The base of an autosampler needs an outer wall round its front and sides. It hides the drives and keeps splashes out, but carries no load: the top sheet stands on pillars of its own.

x from the middle, y from the row's front line, z from the bench:
- Floor plate: top at z 24, x ±141, from y 12 to 464, front bowed R898, corners R28 front and R18 rear. The wall overhangs it by 2 mm. M4 screws from below at x ±127, y 110 and 370.
- Top sheet: lies inside the wall with a gap of 1.4 mm, into which a foam strip 2 mm thick is squeezed. Flat at z 124 behind y 51; in front of that it falls at 33°. The wall ends level with it as a thin rim.
- Rear panel: outer face y 464.8, x ±120; M4 nuts at x ±110, z 45 and 105.
- Push button of 19 mm, square to the front, x 82, z 69.
- Earth: the base holds a 230 V supply, so the wall must be bonded to the earthed rear panel through its screws and nuts.
- 150 a year.

With no load to carry, the wall can be thin, and a thin edge is also what shows round the top sheet: 1.2 mm DC01 steel in one piece, laser-cut, bent, rolled and powder coated. The seats of the four nuts in the sills and of the four screw heads at the rear are masked from the powder, because the wall is earthed through them.

The upper edge is cut in the flat so that, once rolled, it follows the top sheet: level at 124 mm, then down at 33° to about 97 mm at the front, with a 10 mm radius at the crease. The edge is brushed to a 0.3 mm break, because hands rest there and powder thins on sharp edges.

Two 24 mm sills turn inward at the bottom and hold four clinch nuts for the floor's screws. They run from y 60 to 436, clear of the rolled corners, which end at y 47 and start again at y 446. At the rear the wall turns in to x ±100, so it laps the panel by 20 mm on each side and takes its screws there. The button's hole is 19.2 mm.

The model, in build123d:

```python
"""Sampler wall."""

import math
from bisect import bisect
from build123d import *

SKIN = 1.2
EDGE_BREAK = 0.3  # on all cut edges of the wall but those of its holes
FLOOR_Z = 24
SILL, SILL_SCREW = 24, 16  # bottom flange of a wall and its screws, from the outside
REAR_OPENING = 100
BOW, CORNER = 900, 30
CLEAR = {3: 3.4, 4: 4.5, 5: 5.5, 6: 6.6}  # clearance holes to ISO 273
CLINCH = {3: 4.2, 4: 5.4, 5: 6.4, 6: 8.7}  # holes for self-clinching standoffs and nuts
BUTTON_HOLE = 19.2
TOP = 418
BASE_HALF, BASE_FRONT, BASE_DEPTH, BASE_TOP = 143, 10, 466, 124
BASE_BOW_ANGLE, BASE_REAR_CORNER = 7.35, 20  # rear corners
FACET_Y, FACET_ANGLE = 51, 33  # crease and slope of the dark top
BASE_SILL_Y, BASE_SILL_SCREWS_Y = (60, 436), (110, 370)
BASE_REAR_SCREWS = (110, (45, 105))
BASE_BUTTON_X, BASE_BUTTON_Z = 82, 69
ADD = Mode.ADD
CUT = Mode.SUBTRACT
WAYS = {"X": (1, 0, 0), "Y": (0, 1, 0), "Z": (0, 0, 1)}


def across(axis, at):
    return {"X": Plane.YZ.offset(at), "Y": Plane.XZ.offset(-at), "Z": Plane.XY.offset(at)}[axis]


def line_through(corners, closed=False):
    """Straight lines from corner to corner, rounded where a corner has a radius."""
    spots, ends, edges = [Vector(*c[:2]) for c in corners], [], []
    for k, (c, p) in enumerate(zip(corners, spots)):
        if len(c) < 3 or not c[2]:
            ends.append((p, None, p))
            continue
        back, on = (spots[k - 1] - p).normalized(), (spots[(k + 1) % len(spots)] - p).normalized()
        half = math.acos(back.dot(on)) / 2
        leg, crown = c[2] / math.tan(half), c[2] / math.sin(half) - c[2]
        ends.append((p + back * leg, p + (back + on).normalized() * crown, p + on * leg))
    for k, (a, middle, b) in enumerate(ends):
        if middle is not None:
            edges.append(Edge.make_three_point_arc(a, middle, b))
        if (closed or k < len(ends) - 1) and ((ahead := ends[(k + 1) % len(ends)][0]) - b).length > 1e-5:
            edges.append(Edge.make_line(b, ahead))
    return Wire(edges)


def inset(corners, by, closed=False):
    """The same corners, moved to the left of their run."""
    spots, out = [Vector(*c[:2]) for c in corners], []
    for k, (c, p) in enumerate(zip(corners, spots)):
        before = (p - spots[k - 1] if k or closed else spots[1] - p).normalized()
        after = (spots[(k + 1) % len(spots)] - p).normalized() if closed or k < len(spots) - 1 else before
        q = p + Vector(0, 0, 1).cross(before + after) * (by / (1 + before.dot(after)))
        out.append((q.X, q.Y, c[2] - by * math.copysign(1, before.cross(after).Z)) if len(c) > 2 else (q.X, q.Y))
    return out


def prism(axis, a, b, corners, mode=ADD):
    with BuildSketch(across(axis, a)) as outline:
        add(Face(line_through(corners, closed=True)))
    extrude(outline.sketch, b - a, dir=WAYS[axis], mode=mode)


def slab(axis, a, b, u, v, r=0, mode=ADD):
    prism(axis, a, b, [(u[0], v[0], r), (u[1], v[0], r), (u[1], v[1], r), (u[0], v[1], r)], mode)


def rounds(axis, a, b, d, at=((0, 0),), mode=ADD):
    with BuildSketch(across(axis, a)) as circles:
        with Locations(*at):
            Circle(d / 2)
    extrude(circles.sketch, b - a, dir=WAYS[axis], mode=mode)


def holes(axis, a, b, d, at=((0, 0),)):
    rounds(axis, a, b, d, at, CUT)


def folded(axis, a, b, path, t):
    """Sheet of thickness t, to the left of a path with rounded bends."""
    prism(axis, a, b, [*path, *inset(path, t)[::-1]])


def height(profile):
    """z as a function of y along a side profile."""
    spots = sorted((p.X, p.Y) for p in line_through(profile).positions([k / 1500 for k in range(1501)]))

    def z(y):
        k = min(max(bisect(spots, (y,)), 1), len(spots) - 1)
        (y0, z0), (y1, z1) = spots[k - 1], spots[k]
        return z0 + (z1 - z0) * (y - y0) / (y1 - y0)
    return z


def beyond_rim(plan, z, inward, outward, rise):
    """All that lies above (or below) a rim which runs along a plan at height z(y), square to the wall."""
    path, rails = line_through(plan), ([], [])
    for edge in path.order_edges():
        count = max(round(edge.length / (6 if edge.length < 60 else 16)), 1)
        for k in range(count) if edge.length > 4 else ():
            spot, way = edge.position_at((k + 0.5) / count), edge.tangent_at((k + 0.5) / count)
            for rail, by in zip(rails, (inward, -outward)):
                rail.append(Vector(spot.X - way.Y * by, spot.Y + way.X * by, z(spot.Y)))
    steps = [0]
    for a, b in zip(rails[1], rails[1][1:]):
        steps.append(steps[-1] + (b - a).length)
    return Solid.extrude(Face.make_surface_from_curves(*(Edge.make_spline(rail, parameters=steps) for rail in rails)), (0, 0, rise))


def grid(us, vs):
    return [(u, v) for v in vs for u in us]


def pair(u):
    return (-u, u)


def bowed_plan(half, front, rear, bow, angle, corner, rear_corner, opening):
    """A wall from the left of its rear opening, round a bowed front, to the right."""
    apex = front - bow * (1 / math.cos(math.radians(angle)) - 1)
    shoulder = apex + half * math.tan(math.radians(angle))
    return [(-opening, rear), (-half, rear, rear_corner), (-half, shoulder, corner), (0, apex, bow), (half, shoulder, corner), (half, rear, rear_corner), (opening, rear)]


BASE_PLAN = bowed_plan(BASE_HALF, BASE_FRONT, BASE_DEPTH, BOW, BASE_BOW_ANGLE, CORNER, BASE_REAR_CORNER, REAR_OPENING)
FACET_SLOPE = math.tan(math.radians(FACET_ANGLE))
BASE_RIM = [(0, BASE_TOP - FACET_Y * FACET_SLOPE), (FACET_Y, BASE_TOP, 10), (BASE_DEPTH + 10, BASE_TOP)]


def on_bow(x, z, front=0):
    """The place on a bowed front wall, with z pointing out of it."""
    return Pos(0, front + BOW, z) * Rot(0, 0, math.degrees(math.asin(x / BOW))) * Pos(0, -BOW, 0) * Rot(90, 0, 0)


def sill_screws(half, ys):
    return grid(pair(half - SILL_SCREW), ys)


def cut_edges(sheet_faces, t):
    """The edges between the two faces of a sheet and its narrow, cut sides."""
    round_sides = [e for f in sheet_faces if f.area < 0.6 * t * f.outer_wire().length for e in f.edges()]
    return [e for e in round_sides if round_sides.count(e) == 1]


def wall(plan, rim, half, sill_y, screws_y, rear_screws, button, brushed):
    """The rolled sheet, its rim, sills and holes."""
    rear = plan[0][1]
    folded("Z", FLOOR_Z, TOP, plan, SKIN)
    ends = [(plan[0][0] + 12, rear), *plan[1:-1], (plan[-1][0] - 12, rear)]
    add(beyond_rim(ends, height(rim), 4, 3, TOP), mode=CUT)
    slab("Z", FLOOR_Z, FLOOR_Z + 5, pair(half + 1), (sill_y[0] - 2, sill_y[1] + 2), mode=CUT)
    folded("Y", *sill_y, [(-half, FLOOR_Z + 6), (-half, FLOOR_Z, 2 * SKIN), (SILL - half, FLOOR_Z)], SKIN)
    folded("Y", *sill_y, [(half - SILL, FLOOR_Z), (half, FLOOR_Z, 2 * SKIN), (half, FLOOR_Z + 6)], SKIN)
    if brushed:
        chamfer(cut_edges(faces(), SKIN), EDGE_BREAK)
    holes("Z", FLOOR_Z, FLOOR_Z + SKIN, CLINCH[4], sill_screws(half, screws_y))
    holes("Y", rear - SKIN, rear, CLEAR[4], grid(pair(rear_screws[0]), rear_screws[1]))
    with Locations(button):
        Cylinder(BUTTON_HOLE / 2, 10, mode=CUT)


brushed = True

with BuildPart() as base:
    wall(BASE_PLAN, BASE_RIM, BASE_HALF, BASE_SILL_Y, BASE_SILL_SCREWS_Y, BASE_REAR_SCREWS, on_bow(BASE_BUTTON_X, BASE_BUTTON_Z, BASE_FRONT), brushed)

result = base.part
```
